- Guides a hoist's lifting beam along upright tracks, and also carries its drip tray on level ones.
- Turns on a fixed stainless pin, 12 mm in diameter, with 30 mm between plate and pin head.
- Upright track: stainless; its running face is 22.5 mm from the pin's axis, and 0.5 mm of play is wanted. Level track: 22 mm below the axis.
- Both tracks begin 7 mm out from the plate. The roller must also stop the beam or tray from drifting sideways against them.
- The nearest neighbouring pin is 60 mm away and carries the same part.
- Load: up to 600 N for a moment, much less in steady work. Running speed up to 190 mm/s.
- Always damp, and no grease is allowed over the baths.
- 640 a year.

No grease and constant damp rule out a plain steel bush. Acetal runs dry on a stainless pin, hardly swells and is quiet on the track, so the roller is its own bearing.

The pin positions give a 44 mm tread: 0.5 mm short of the upright track and in contact with the level one. A flange, 58 mm in diameter and 5.5 mm thick, runs in the 7 mm beside the plate and stops sideways drift. Two neighbours on pins 60 mm apart still pass with 2 mm between flanges.

The roller is 29.5 mm long, which leaves 0.5 mm of end play, and its bore is 12.2 mm. Using the pin's whole length keeps the pressure down: 600 / (12 × 29.5) = 1.7 MPa. At 190 mm/s it turns at only about 80 rpm.

It is turned from rod in one simple profile with 0.5 mm chamfers. At 640 a year a mould is not yet worth its upkeep.

The model, in CadQuery:

```python
"""Flanged roller."""

import cadquery as cq

LEAD_IN = 0.5
ROLLER_D, ROLLER_LENGTH, ROLLER_BORE = 44, 29.5, 12.2
ROLLER_FLANGE_D = 58
ROLLER_FLANGE = 5.5

flange = cq.Workplane("XY").circle(ROLLER_FLANGE_D / 2).extrude(ROLLER_FLANGE)

result = (
    cq.Workplane("XY")
    .circle(ROLLER_D / 2)
    .extrude(ROLLER_LENGTH)
    .union(flange)
    .faces(">Z")
    .workplane()
    .hole(ROLLER_BORE)
    .faces("<Z or >Z")
    .edges("%CIRCLE")
    .chamfer(LEAD_IN)
)
```
